Ten cables and hoses of 6 to 10 mm run in a ring-shaped chamber in a robot's base, in two rows of five, 12 mm apart in a row and 13 mm between rows. One end of the run is held on the chamber's floor and the other under the turntable, which swings 165° each way. Design the holder for both places. It bolts to a flat face with two M5 screws 44 mm apart, and the bundle's middle passes 30 mm off that face. Room is 38 mm to each side of the run's middle and 54 mm of height. The rolling loop tugs with up to 50 N along the run, and the cables already have their plugs on. That makes 600 a year.

Cables with plugs cannot be threaded through small holes, so a split rubber grommet grips them and the holder is just a frame for it. An angle of 3 mm sheet does that: a 26 mm foot with two 5.5 mm holes, and an upright with a window.

Ten ways at the given spacing, with at least 3 mm of rubber round them, need a window of 64 × 30 mm, centred 30 mm up. The angle is 71 mm wide and 51 mm high, which keeps it inside the chamber as the turntable swings.

Only 3.5 mm of steel remain on each side of the window. A pull of 50 N with a 15 mm lever on these two strips gives about 70 MPa, half of what DC01 stands.

Laser cutting and one bend with a 3 mm inside radius make it without tooling. The screw holes lie 16 mm from the upright's face, clear of the bend. Powder coat keeps rust off.

The part in build123d (millimetres):

```python
"""Loop clamp. An angle whose upright holds a grommet across the harness."""

from collections import namedtuple
from math import cos, radians, sin, tan
from types import SimpleNamespace as Sizes
from build123d import *

CLEAR = {3: 3.4, 4: 4.5, 5: 5.5, 6: 6.6, 8: 9, 10: 11}
HEAD_BORE = {4: (7.5, 4.5), 5: (9.5, 5.5), 6: (11, 6.5), 8: (14, 9), 10: (17.5, 11)}  # for ISO 4762 heads
DRILL_POINT = 140
SHEET = 3.04
Cover = namedtuple("Cover", "length width window screws columns layers")
HOOD_COVER = Cover(96, 66, (70, 40), (82, 52), 5, 2)
COLUMN = 12
LAYER = 13
LOOP_CLAMP = Sizes(width=71, foot=26, height=51, window=30, corner=6, radius=3, k=0.38, screws=(44, 16))
ALONG_Z = Vector(0, 0, 1)
Holes = namedtuple("Holes", "points along d depth tap tap_depth head ream through pitch sink", defaults=(0, 0, None, False, False, 0, 0))


def polar(radius, angle):
    return radius * cos(radians(angle)), radius * sin(radians(angle))


def spots(plane, points, z=0):
    return [plane.from_local_coords((x, y, z)) for x, y in points]


def clearance(points, along, screw, wall, sunk=False):
    return Holes(points, along, CLEAR[screw], wall, head=HEAD_BORE[screw] if sunk else None, through=True)


def turn(profile, plane=Plane.XY, mode=Mode.ADD):
    """Revolves corners (radius, height) about the plane's z axis."""
    with BuildSketch(Plane(plane.origin, plane.x_dir, -plane.y_dir)) as section:
        Polygon(*profile, align=None)
    revolve(section.sketch, Axis(plane.origin, plane.z_dir), mode=mode)


def drill(*patterns):
    for holes in patterns:
        radius = holes.d / 2
        wide, deep = holes.head or (holes.tap, holes.tap_depth)
        profile = [(0, 0), *([(wide / 2, 0), (wide / 2, deep)] if wide else [])]
        if holes.sink:
            profile += [(holes.sink / 2, 0), (radius, holes.sink / 2 - radius), (radius, holes.depth)]
        elif deep < holes.depth:
            profile += [(radius, deep), (radius, holes.depth)]
        profile.append((0, holes.depth + (0 if holes.through else radius / tan(radians(DRILL_POINT / 2)))))
        with BuildPart(mode=Mode.PRIVATE) as cutter:
            turn(profile)
        add([Plane(point, z_dir=holes.along).location * cutter.part for point in holes.points], mode=Mode.SUBTRACT)


def prism(sketch, start, end, plane=Plane.XY, mode=Mode.ADD):
    extrude(plane.offset(start) * sketch, end - start, dir=plane.z_dir, mode=mode)


def slab(length, width, corner=0, centre=(0, 0), angle=0):
    with BuildSketch() as sketch:
        with Locations(centre):
            RectangleRounded(length, width, corner, rotation=angle) if corner else Rectangle(length, width, rotation=angle)
    return sketch.sketch


def outline(*runs, corner=0):
    """A face from points and three-point arcs, joined by straight lines."""
    runs = [run if isinstance(run[0], tuple) else (run,) for run in runs]
    with BuildSketch() as sketch:
        with BuildLine():
            for run, following in zip(runs, runs[1:] + runs[:1]):
                if len(run) == 3:
                    ThreePointArc(*run)
                if run[-1] != following[0]:
                    Line(run[-1], following[0])
        make_face()
        if corner:
            fillet(sketch.vertices(), corner)
    return sketch.sketch


CLAMP_SPOTS = [(way * LOOP_CLAMP.screws[0] / 2, -LOOP_CLAMP.screws[1]) for way in (-1, 1)]


def grommet_size(cover):
    return cover.columns * COLUMN + 4, cover.layers * LAYER + 4


size, bend = LOOP_CLAMP, LOOP_CLAMP.radius + SHEET
arc = lambda radius: tuple((u - bend, v + bend) for u, v in (polar(radius, angle) for angle in (-90, -45, 0)))
with BuildPart() as clamp:
    prism(outline((-size.foot, 0), arc(bend), (0, size.height), (-SHEET, size.height), arc(size.radius)[::-1], (-size.foot, SHEET)), -size.width / 2, size.width / 2, Plane.YZ)
    fillet(clamp.edges().filter_by(Axis.Y).group_by(Axis.Z)[-1] + clamp.edges().filter_by(Axis.Z).group_by(Axis.Y)[0], size.corner)
    prism(slab(*grommet_size(HOOD_COVER), 6, (0, size.window)), 0, SHEET, Plane.XZ, Mode.SUBTRACT)
    drill(clearance(spots(Plane.XY, CLAMP_SPOTS), ALONG_Z, 5, SHEET))

result = clamp.part
```
